- Hangs one axle's two gear motors under a toy car's base plate.
- Datum: middle of the top face, straight above the axle; y toward the car's middle, z up.
- Base plate: flat underside at z 0, M3 nuts at x ±11, y 5.5, and round holes 3.2 mm wide and 2 mm deep at x ±20, y 5.5.
- Gear motors: flat inner sides at x ±31.5, axle at z -12. Each has a 4 mm peg, 2 mm long, at y 11 on the axle's height, and two through holes for M3 x 25 bolts at y 20.5, z -3.25 and -20.75. The gearbox is 18.8 mm thick.
- Nothing may hang below z -32.
- Each wheel pushes up with 2.7 N, 48.5 mm outside the motor's seat, and at stall also sideways with 2 N at the floor, z -52. A stalled motor twists with 0.08 N m.
- 20,000 a year, used indoors.

Two upright seats joined by a web do the job. As an ABS moulding, one piece also holds the nuts and locates itself on the base. Slides from both sides form the seats with their holes.

The walls are 5 mm thick and 24 mm deep, enough to take both bolts of a motor, and are cored to keep the plastic thin. Each motor nut sits in a pocket open to the wall's edge, with 1.7 mm of plastic under it. A 25 mm bolt then passes through gearbox, wall and nut with 2 mm to spare.

The wheel's two forces bend the web with at most 2.7 x 48.5 + 2 x 48 = 227 N mm. The web is a trough 17 mm wide and 6 mm deep with 2 mm walls, which gives about 7 MPa. Gussets at 45 degrees lead into the seats. Stall torque adds 80 / 17.5 = 4.6 N a bolt. Two 3 mm pegs with tapered tips set the axle square before the screws are tightened.

The model, in CadQuery:

```python
"""Motor bracket. Carries the two gear motors of one axle, at the TT pattern. The axle lies over y = 0, the car's middle toward +y, the top face on z = 0."""

import math
import cadquery as cq

SIDES = (1, -1)
M3_CLEAR = 3.4
NUT_AF = 5.5
TRAP_AF = NUT_AF + 0.05  # snug pockets that keep the nuts from turning
WHEEL_R = 40
DRAFT, LEAST_DRAFT = 1, 0.5
TT_X = 31.5  # the gearbox's inner side, from the car's middle
TT_BOLT_X, TT_BOLT_PITCH = 20.5, 17.5
TT_PIN_X = 11
TT_PEG_HOLE = 4.5
BASE_Z = 52
SKIN = 2
BRACKET_WALL, BRACKET_WEB, BRACKET_H = 5, 6, 24
BRACKET_OUT, BRACKET_IN, BRACKET_WEB_IN = 3, 26, 14  # from the axle: toward the car's end, and toward its middle
BRACKET_BOLT_X, BRACKET_BOLT_IN, BRACKET_PEG_X, BRACKET_PEG_D = 11, 5.5, 20, 3
NUT_SEAT = 1.7


def tan(degrees):
    return math.tan(math.radians(degrees))


AXLE_Z = WHEEL_R - BASE_Z  # under the bracket's top


def nut_trap(way):
    """A motor nut's pocket, in both walls: four flats of its hexagon, open toward the upper (1) or lower (-1) edge."""
    corner, bolt_z = TRAP_AF * tan(30), AXLE_Z + way * TT_BOLT_PITCH / 2
    half = [(TRAP_AF / 2 + 2 * corner * tan(LEAST_DRAFT), 2 * corner), (TRAP_AF / 2 - corner / 2 * tan(LEAST_DRAFT), -corner / 2)]
    points = [*half, (0, -corner), *[(-u, v) for u, v in reversed(half)]]
    trap = (
        cq.Workplane("YZ")
        .polyline([(TT_BOLT_X + u, bolt_z + way * v) for u, v in points])
        .close()
        .extrude(TT_X, both=True)
    )
    low, high = [TT_X - NUT_SEAT + v * tan(LEAST_DRAFT) for v in (-corner, 2 * corner)]
    z0, z1 = bolt_z - way * corner, bolt_z + way * 2 * corner
    seats = (
        cq.Workplane("XZ")
        .polyline([(-low, z0), (low, z0), (high, z1), (-high, z1)])
        .close()
        .extrude(2 * BRACKET_IN, both=True)
    )
    return trap.intersect(seats)


def motor_bracket_blank():
    """The bracket without what the mould's side cores form."""
    web_y, web_l, floor = (BRACKET_WEB_IN - BRACKET_OUT) / 2, BRACKET_WEB_IN + BRACKET_OUT, SKIN - BRACKET_WEB
    web = (
        cq.Workplane("XY", origin=(0, web_y, 0))
        .rect(2 * TT_X - BRACKET_WALL, web_l)
        .extrude(-(BRACKET_WEB + 2), taper=DRAFT)
    )
    gap = TT_X - BRACKET_WALL + 1
    under = (  # leaves a gusset at each wall
        cq.Workplane("XZ")
        .polyline([(-gap, -BRACKET_WEB - 2), (gap, -BRACKET_WEB - 2), (gap - 2, -BRACKET_WEB), (2 - gap, -BRACKET_WEB)])
        .close()
        .extrude(BRACKET_IN, both=True)
    )
    blank = web.cut(under)
    for side in SIDES:
        blank = blank.union(
            cq.Workplane("XY", origin=(side * TT_X, (BRACKET_IN - BRACKET_OUT) / 2, 0))
            .rect(2 * BRACKET_WALL, BRACKET_IN + BRACKET_OUT)
            .extrude(-BRACKET_H, taper=DRAFT)
        )
    blank = blank.intersect(cq.Workplane("XY").box(2 * TT_X, 3 * BRACKET_IN, 3 * BRACKET_H))

    pocket = (
        cq.Workplane("XY", origin=(0, web_y, 0))
        .placeSketch(cq.Sketch().rect(2 * (TT_X - BRACKET_WALL), web_l - 2 * SKIN).vertices().fillet(1))
        .extrude(floor, taper=DRAFT)
    )
    blank = blank.cut(pocket)
    for way in SIDES:
        blank = blank.cut(nut_trap(way))

    boss = cq.Workplane("XY", origin=(0, 0, floor)).circle(M3_CLEAR / 2 + 1.8).extrude(-floor, taper=DRAFT)
    hole = cq.Workplane("XY", origin=(0, 0, -BRACKET_WEB)).circle(M3_CLEAR / 2).extrude(BRACKET_WEB, taper=-DRAFT)
    peg_r = BRACKET_PEG_D / 2
    peg = (
        cq.Workplane("XZ")
        .polyline([
            (0, floor),
            (peg_r + (1.2 - floor) * tan(DRAFT), floor),
            (peg_r, 1.2),
            (peg_r - 0.5, 1.7),  # lead-in
            (0, 1.7),
        ])
        .close()
        .revolve(360, (0, 0, 0), (0, 1, 0))
    )
    for side in SIDES:
        bolt_at = (side * BRACKET_BOLT_X, BRACKET_BOLT_IN, 0)
        blank = blank.union(boss.translate(bolt_at)).cut(hole.translate(bolt_at))
        blank = blank.union(peg.translate((side * BRACKET_PEG_X, BRACKET_BOLT_IN, 0)))
    return blank


bracket = motor_bracket_blank()

# the walls are cored from behind the gearboxes
core = (
    cq.Workplane("YZ")
    .center((BRACKET_WEB_IN + SKIN - BRACKET_OUT) / 2, -BRACKET_H / 2)
    .rect(BRACKET_WEB_IN + BRACKET_OUT - SKIN - 0.4, BRACKET_H - 2 * SKIN)
    .extrude(BRACKET_WALL / 2, both=True)
    .edges("|X")
    .fillet(1)
)
pin_wall = (
    cq.Workplane("YZ")
    .center(TT_PIN_X + 2, AXLE_Z)
    .slot2D(4 + TT_PEG_HOLE + 3.2, TT_PEG_HOLE + 3.2)
    .extrude(BRACKET_WALL, both=True)
)
core = core.cut(pin_wall)
bolt_core = (
    cq.Workplane("YZ")
    .center(TT_BOLT_X - 1, AXLE_Z)
    .rect(9, 8)
    .extrude(BRACKET_WALL / 2, both=True)
    .edges("|X")
    .fillet(1)
)
for side in SIDES:
    bracket = bracket.cut(core.translate((side * TT_X, 0, 0))).cut(bolt_core.translate((side * TT_X, 0, 0)))

motor_holes = (
    cq.Workplane("YZ")
    .pushPoints([(TT_BOLT_X, AXLE_Z + way * TT_BOLT_PITCH / 2) for way in SIDES])
    .circle(M3_CLEAR / 2)
    .extrude(TT_X, both=True)
)
pin_holes = cq.Workplane("YZ").center(TT_PIN_X, AXLE_Z).circle(TT_PEG_HOLE / 2).extrude(TT_X, both=True)

result = bracket.cut(motor_holes).cut(pin_holes)
```
